Behind a robot's elbow a plastic cover closes a service opening. It needs a seal against grinding dust and spatter.

All positions count from one centre on the housing's flat face, across and up. The cover's rim is a line drawn tight round four circles: radius 16 at (±68, −80) and radius 38 at (±46, 46). Its wall is 3.3 mm thick at the rim. Six screw bosses, 15 mm across, end level with it at (±70, −80), (±70, 30) and (±30, 71), each with an M5 screw.

The opening is 120 mm wide and reaches from −81 to +59. A plate on the same face takes up ±76 across, from −58 to +6, and must stay clear. Tightened, cover and face stand 0.8 mm apart. We need 300 a year. The cover is opened to change a battery.

The rim wall is only 3.3 mm thick, so the seal has to follow it closely and still be strong enough to handle. I make it a band 6 mm wide along the inside of the cover's outline. Its inner edge lies 78 mm from the centre at the sides, which clears the plate at 76 mm.

At each screw the band grows into a round land of 11 mm radius with a 5.5 mm hole. The land supports the whole 15 mm boss, so the screw presses on rubber and doesn't bend the cover. The lands also keep the soft ring in shape while it is laid on.

The material is 1 mm NBR sheet, squeezed to 0.8 mm. A laser follows this outline without a die.

The model, in build123d:

```python
"""Cover gasket."""

import math
from build123d import *

def taut(circles, place=lambda u, v: (u, v, 0)):
    """The outline of a band drawn anticlockwise round circles (u, v, radius); a negative radius presses it inward."""
    pairs = list(zip(circles, [*circles[1:], circles[0]]))
    ways = [math.atan2(b[1] - a[1], b[0] - a[0]) + math.asin((a[2] - b[2]) / math.dist(a[:2], b[:2])) for a, b in pairs]

    def on(circle, way):
        return place(circle[0] + circle[2] * math.sin(way), circle[1] - circle[2] * math.cos(way))

    edges = []
    for k, (a, b) in enumerate(pairs):
        wrap = (ways[k] - ways[k - 1]) % math.copysign(math.tau, a[2])
        edges.append(Edge.make_three_point_arc(on(a, ways[k - 1]), on(a, ways[k] - wrap / 2), on(a, ways[k])))
        edges.append(Edge.make_line(on(a, ways[k]), on(b, ways[k])))
    return Wire(edges)


CLEARANCE = {3: 3.4, 4: 4.5, 5: 5.5, 6: 6.6, 8: 9, 10: 11, 12: 13.5}


def area(circles):
    return Face(taut(circles))


GASKET = 1
COVER_BOLTS = [(side * u, v) for side in (1, -1) for u, v in ((70, -80), (70, 30), (30, 71))]
COVER_RIM = [(68, -80, 16), (46, 46, 38), (-46, 46, 38), (-68, -80, 16)]


def cover_gasket_blank():
    with BuildSketch() as window:
        add(area([(u, v, r - 6) for u, v, r in COVER_RIM]))
        with Locations(COVER_BOLTS):
            Circle(11, mode=Mode.SUBTRACT)
    with BuildSketch() as blank:
        add(area(COVER_RIM))
        add(window.faces().sort_by(SortBy.AREA)[-1], mode=Mode.SUBTRACT)
        with Locations(COVER_BOLTS):
            Circle(CLEARANCE[5] / 2, mode=Mode.SUBTRACT)
    return blank.face()


with BuildPart() as gasket:
    extrude(cover_gasket_blank(), GASKET)

result = gasket.part
```
